A camera dolly's frame pivots in a motor-driven ring. This part limits that swing and gives a service lock something to enter. Datum: the pivot axis, at the face of the axle's flange.

- Axle: flange Ø38 with four M4 holes on Ø29; an Ø18 neck passes on through. It stays with the frame.
- Ring: its flat top lies 23 mm below the axis, from 1 to 13.7 mm beyond the datum face. It must stop at ±45°.
- A rubber bush, Ø15 × 7 mm for an M5 screw, cushions each end. The screw's head is 2.75 mm high.
- Lock: a Ø6 pin on the ring's side, 30 mm straight above the axis when upright. Drawn back, it ends 6.5 mm beyond the datum face; its Ø10 sleeve ends at 7 mm.
- A bearing block turns 15 mm beyond the datum face.
- Motors: 14 N m peak, up to 300°/s.
- Outdoors; ten a year.

Everything this part does lies in one plane, so it is a flat laser-cut plate: a Ø40 hub, an ear upwards for the lock and two horns sideways. Only the small, tapped and fitting holes need a jig.

The horns are 12 mm wide with round ends. At 45° each tip centre is 17 mm from the axis, measured square to the ring, so its 6 mm radius lands on the ring's top at 23 mm. Contact is 30 mm along the ring. The rubber bush stands 1.5 mm proud of the horn and touches about 3° earlier.

At that lever 14 N m makes 467 N, roughly 50 MPa at the horn's root, which suits 7075. That is the motors' steady push: at 300°/s the ring strikes harder, and that blow is not worked out. Before the dolly flies, one stop must be driven into both ends at rising speed, up to 300°/s, and looked over for bends and cracks. The plate is 4.76 mm thick. With bush and screw head the stack is 14.5 mm, just inside the 15 mm available before the bearing block. The lock's sleeve reaches nearer, but at 45° the bush still passes 4.5 mm beside it. The lock's hole is 6.5 mm for the 6 mm pin.

The model, in FreeCAD:

```python
"""Outer stop."""

import FreeCAD as App
import Part
from FreeCAD import Vector
from math import cos, radians, sin

Z = Vector(0, 0, 1)
SIDES = (-1, 1)
CLEARANCE = {3: 3.4, 4: 4.5, 5: 5.5, 6: 6.6, 10: 11, 6.35: 6.8, 9.525: 10}


def polar(r, angle, z=0):
    return Vector(r * cos(radians(angle)), r * sin(radians(angle)), z)


def bolt_circle(d, count, z=0, start=45):
    return [polar(d / 2, start + 360 * k / count, z) for k in range(count)]


OUTER_SWING = 45
AXLE_PCD = 29
AXLE_NECK = 18
DROP = 23
STOP_T = 4.76
STOP_HUB = 40
STOP_HORN = 12
OUTER_LEVER = 30
LOCK_R = 30
LOCK_EAR = 16
LOCK_PIN = 6
HORN_THREAD = 5
STOP_HOLES = [(p, CLEARANCE[4]) for p in bolt_circle(AXLE_PCD, 4)] + [(Vector(0, LOCK_R, 0), LOCK_PIN + 0.5)]


def stop_horns(swing, lever):
    """The buffers' holes in the two horns, which meet the ring at the ends of the swing."""
    tip = polar(DROP - STOP_HORN / 2, swing - 90) + polar(lever, swing)
    return [(Vector(s * tip.x, tip.y, 0), HORN_THREAD) for s in SIDES]


OUTER_HORNS = stop_horns(OUTER_SWING, OUTER_LEVER)


def arm(end, width):
    """A round-ended arm from the centre of the hub."""
    along = end * (width / 2 / end.Length)
    side = Vector(-along.y, along.x, 0)
    outline = Part.Wire([
        Part.LineSegment(side * -1, end - side).toShape(),
        Part.Arc(end - side, end + along, end + side).toShape(),
        Part.LineSegment(end + side, side).toShape(),
        Part.LineSegment(side, side * -1).toShape(),
    ])
    return Part.Face(outline).extrude(Z * STOP_T)


def drill(part, holes):
    """Cuts holes into the part that is being built."""
    for at, d in holes:
        part = part.cut(Part.makeCylinder(d / 2, STOP_T + 1.2, at - Z * 0.6))
    return part


horns = OUTER_HORNS

piece = Part.makeCylinder(STOP_HUB / 2, STOP_T)
piece = piece.fuse(arm(Vector(0, LOCK_R, 0), LOCK_EAR))
for at, d in horns:
    piece = piece.fuse(arm(at, STOP_HORN))
piece = piece.removeSplitter()
piece = drill(piece, [(Vector(0, 0, 0), AXLE_NECK + 0.3)] + STOP_HOLES + horns)

result = piece.removeSplitter()
Part.show(result)
```
